- Keeps coffee splashes and wet cloths out of a robot's elbow, between a flat milled casting and a thin plastic cover that comes off for service.
- Cover rim, symmetric about y = 0: a taut line round circles at (−12.5, ±9) radius 11, (−42, ±15) radius 24.5 and (−58, ±16) radius 17.5.
- The cover's wall is 2.5 thick. Round its four screws, at (−16, ±17.5) and (−64.5, ±25), pips 5.4 across hold the faces 0.7 apart; the bosses are 9 across.
- The casting's opening reaches x = −70.5, 5 mm inside the rim.
- An earth screw with an 8 mm washer stands at (−42, −28) and must stay bare.
- 300 a year.

The pips fix the gap at 0.7, so the seal must fill it without pushing hard: the cover is thin and its screws are up to 50 mm apart. Closed-cell foam 1 mm thick is squeezed by 30%. Solid rubber squeezed that far would bow the rim between the screws.

The gasket is cut from sheet as one closed band, so there is no joint to leak. It follows the rim 0.2 inside its edge, where it doesn't show, and ends 4 mm in. That is wider than the cover's wall, which allows for careless placing, and still leaves 1 mm to the opening at the rear and 3.5 to the earth washer.

At each screw the band grows into an eye 9 across, like the boss above it. The 5.6 hole slips over the pip, so the four pips hold the gasket in place while the cover goes on.

CAD program (CadQuery, mm):

```python
"""Elbow gasket."""

import math
import cadquery as cq


def polar(radius, angle, centre=(0, 0)):
    return centre[0] + radius * math.cos(math.radians(angle)), centre[1] + radius * math.sin(math.radians(angle))


GASKET_T = 1
GASKET_W = 4


def outline(circles, inset=0):
    circles = [(x, y, r - inset) for x, y, r in circles]
    pairs = zip(circles, circles[1:] + circles[:1])
    normals = [math.degrees(math.atan2(b[1] - a[1], b[0] - a[0]) - math.acos((a[2] - b[2]) / math.dist(a[:2], b[:2]))) for a, b in pairs]
    x, y, r = circles[-1]
    sketch = cq.Workplane("XY").moveTo(*polar(r, normals[-1], (x, y)))
    for k, (x, y, r) in enumerate(circles):
        enter, leave = normals[k - 1], normals[k]
        sweep_angle = (leave - enter) % 360
        start, middle, end = (polar(r, enter + sweep_angle * part, (x, y)) for part in (0, 0.5, 1))
        sketch = sketch.lineTo(*start).threePointArc(middle, end)
    return sketch.close()


ELBOW_SCREWS = [(-16, 17.5), (-64.5, 25), (-64.5, -25), (-16, -17.5)]
FINE_HOLE = 3.2
COVER_BOSS = 9
PIP_WALL = 1.1


def both_sides(circles):
    return circles + [(x, -y, r) for x, y, r in reversed(circles)]


def gasket_of(rim, screws, hole):
    bosses = cq.Workplane("XY").pushPoints(screws).circle(COVER_BOSS / 2).extrude(GASKET_T)
    holes = cq.Workplane("XY").pushPoints(screws).circle(hole / 2).extrude(GASKET_T)
    return (
        outline(rim).extrude(GASKET_T)
        .cut(outline(rim, GASKET_W).extrude(GASKET_T))
        .union(bosses)
        .cut(holes)
        .intersect(outline(rim, 0.2).extrude(GASKET_T))
    )


rim = both_sides([(-12.5, 9, 11), (-42, 15, 24.5), (-58, 16, 17.5)])

result = gasket_of(rim, ELBOW_SCREWS, FINE_HOLE + 2 * PIP_WALL + 0.2)
```
